The carriage lifts a wafer prealigner's spindle by 38 mm. Places: x/y in mm from its axis, y to the rear.

Entering from below: ball bushings at 25.7/57.3 and -37.7/-54.2, pilots 19 x 6 mm, M4 screws 14.5 mm either side, along x and y; ball nut at -5/55, body 18 mm, M3 threads ±6/±10.4 from it.

On top: spindle housing, 32 mm spigot, M3 threads on radius 21 at 45°.

Below: motor mount, M3 at ±21.7/-54.15 and ±21.7/-78.15, 3 mm belt travel in y; grip bracket, M3 at 52/-6 and 52/1. A 68 mm pulley turns 2 mm under the carriage on the axis. The motor's 21 mm pulley, at 0/-62.15, ends 1 mm under it; its belt comes off upward.

Slot sensors at x -9, open from y 71 to 77.5, need a vane 8 mm high.

Motors stand left of x -38 from y -27 to 76. Lift stall: 57 N. 300 a year.

Everything that rises is carried by this part, so it is a single plate, milled from 6061-T6 and anodised. It is 8 mm thick, the height the sensors' vane needs, so the vane is simply a 2 mm fin on the rear edge. 

The screw pushes 55 mm behind the spindle. Across the nut, the rear bushing and its screws, about 22 mm of width is left, so a stall at the spindle gives 57 x 55 / (22 x 8² / 6) = 13 N/mm².

The housing's screws lie over the large pulley, which is only 2 mm away. Their 3 mm heads are therefore sunk 4.3 mm.

The motor mount's four slots are 3 mm longer than wide, to tension the belt. A 30 mm window over the small pulley lets the slack belt lift off, since 1 mm of gap would not pass it.

Beside the motors, the left edge is cut back to about x -30, and from y 14 it slants on to x -18 at the rear.

CAD program (build123d, mm):

```python
"""Carriage. Rides on the two shafts with the quill, the spin motor and the grip actuator"""

import math
from build123d import *

BODY = 187
COVER_T, COVER_INSET = 1.2, 0.3
SKIN = BODY / 2 - COVER_INSET
WALL = SKIN - COVER_T
COLUMN_T = 9
COLUMN_Y = WALL - COLUMN_T
SHAFTS = [(25.7, 57.3), (-37.7, -54.2)]
BUSHING_TURNS = (0, 90)
BUSHING_PITCH = 29
BUSHING_D = 19
BALL_SCREW = (-5, 55)
NUT_D = 18
NUT_PITCH = 24
SPIN_TENSION = 3
CARRIAGE_T = 8
NUT_WAY = NUT_D + 0.2
BELT_WAY = 30
FIN_X, FIN_T, CARRIAGE_BACK_Y = -9, 2, 70  # the fin runs in the lift's sensors
CARRIAGE_EDGE = [(-18, CARRIAGE_BACK_Y, 4), (-30, 14, 10), (-30, -22, 8), (-51, -36, 6), (-51, -84, 6), (27, -84, 4), (27, -38, 10), (56, -12, 4), (56, 12, 6), (46, 36, 10), (46, CARRIAGE_BACK_Y, 6)]
QUILL_SPIGOT = 32
QUILL_BOLT_R = 21
QUILL_SUNK = 4.3
SPIN_CENTRES = 62.15
SPIN_MOTOR = (0, -SPIN_CENTRES)
MOUNT_SCREWS = [(x, y - SPIN_CENTRES) for x in (-21.7, 21.7) for y in (-16, 8)]
GRIP_LEG_X = 49
GRIP_WALL = 6
GRIP_BRACKET_SCREWS = [(GRIP_LEG_X + GRIP_WALL / 2, y) for y in (-6, 1)]
SENSOR_REACH = 6.5
CLEAR = {1.6: 1.8, 2: 2.4, 2.5: 2.9, 3: 3.4, 4: 4.5, 6: 6.6}
RECESS = {1.6: 3.3, 2: 4.2, 2.5: 4.8, 3: 6.3, 4: 8}
UP = (0, 0, 1)
STANDING = (Align.CENTER, Align.CENTER, Align.MIN)
CUT = Mode.SUBTRACT


def swung(points, angle):
    c, s = math.cos(math.radians(angle)), math.sin(math.radians(angle))
    return [(x * c - y * s, x * s + y * c, *rest) for x, y, *rest in points]


def polar(r, angle):
    return swung([(r, 0)], angle)[0]


def circle_of(r, count, start=0):
    return [polar(r, start + k * 360 / count) for k in range(count)]


def grid(wide, long, centre=(0, 0)):
    return [(centre[0] + a * wide / 2, centre[1] + b * long / 2) for a in (-1, 1) for b in (-1, 1)]


def about(points, origin):
    return [(a - origin[0], b - origin[1], *rest) for a, b, *rest in points]


def both_sides(half):
    """An outline from its right half."""
    return half + [(-x, *rest) for x, *rest in reversed(half)]


def at_z(points, z):
    return [(x, y, z) for x, y in points]


def facing(points, way):
    """Places whose z points along way."""
    return [Plane(p, z_dir=way).location for p in points]


def outline(plane, corners):
    """A closed sketch through corners (a, b) or (a, b, radius)."""
    with BuildSketch(plane) as sketch:
        Polygon(*[c[:2] for c in corners], align=None)
        for a, b, *radius in corners:
            if radius:
                fillet(sketch.vertices().sort_by_distance((a, b, 0))[0], radius[0])
    return sketch.sketch


def slab(plane, corners, start, end, mode=Mode.ADD):
    extrude(outline(plane.offset(start), corners), end - start, dir=plane.z_dir, mode=mode)


def disc(d, start, end, at=(0, 0), mode=Mode.ADD):
    with Locations((*at, start)):
        Cylinder(d / 2, end - start, align=STANDING, mode=mode)


def slots(points, length, width, start, end, angle=0):
    with BuildSketch(Plane.XY.offset(start)) as sketch:
        with Locations(*points):
            SlotOverall(length, width, rotation=angle)
    extrude(sketch.sketch, end - start, mode=CUT)


def drill(points, way, d, depth):
    with Locations(*facing(points, way)):
        Cylinder(d / 2, depth, align=STANDING, mode=CUT)


def counterbore(points, way, m, sunk, depth):
    drill(points, way, RECESS[m], sunk)
    drill(points, way, CLEAR[m], depth)


BUSHING_SCREWS = [(x + a, y + b) for (x, y), turn in zip(SHAFTS, BUSHING_TURNS) for a, b in circle_of(BUSHING_PITCH / 2, 2, turn)]
NUT_SCREWS = grid(*polar(NUT_PITCH, 60), BALL_SCREW)
QUILL_SCREWS = circle_of(QUILL_BOLT_R, 4, 45)

fin = about(both_sides([(FIN_T / 2, CARRIAGE_BACK_Y, 2), (FIN_T / 2, COLUMN_Y - SENSOR_REACH)]), (-FIN_X, 0))
with BuildPart() as plate:
    slab(Plane.XY, CARRIAGE_EDGE + fin, 0, CARRIAGE_T)
    disc(QUILL_SPIGOT, 0, CARRIAGE_T, mode=CUT)
    counterbore(at_z(QUILL_SCREWS, 0), UP, 3, QUILL_SUNK, CARRIAGE_T)
    drill(at_z(SHAFTS, 0), UP, BUSHING_D, CARRIAGE_T)  # seats for the bushings' pilots
    drill(at_z(BUSHING_SCREWS, 0), UP, 4, CARRIAGE_T)
    drill(at_z([BALL_SCREW], 0), UP, NUT_WAY, CARRIAGE_T)
    drill(at_z(NUT_SCREWS, 0), UP, CLEAR[3], CARRIAGE_T)
    disc(BELT_WAY, 0, CARRIAGE_T, SPIN_MOTOR, CUT)  # the slack belt lifts over the motor's pulley here
    drill(at_z(GRIP_BRACKET_SCREWS, 0), UP, CLEAR[3], CARRIAGE_T)
    slots(MOUNT_SCREWS, CLEAR[3] + SPIN_TENSION, CLEAR[3], 0, CARRIAGE_T, 90)  # the belt is tensioned here

result = plate.part
```
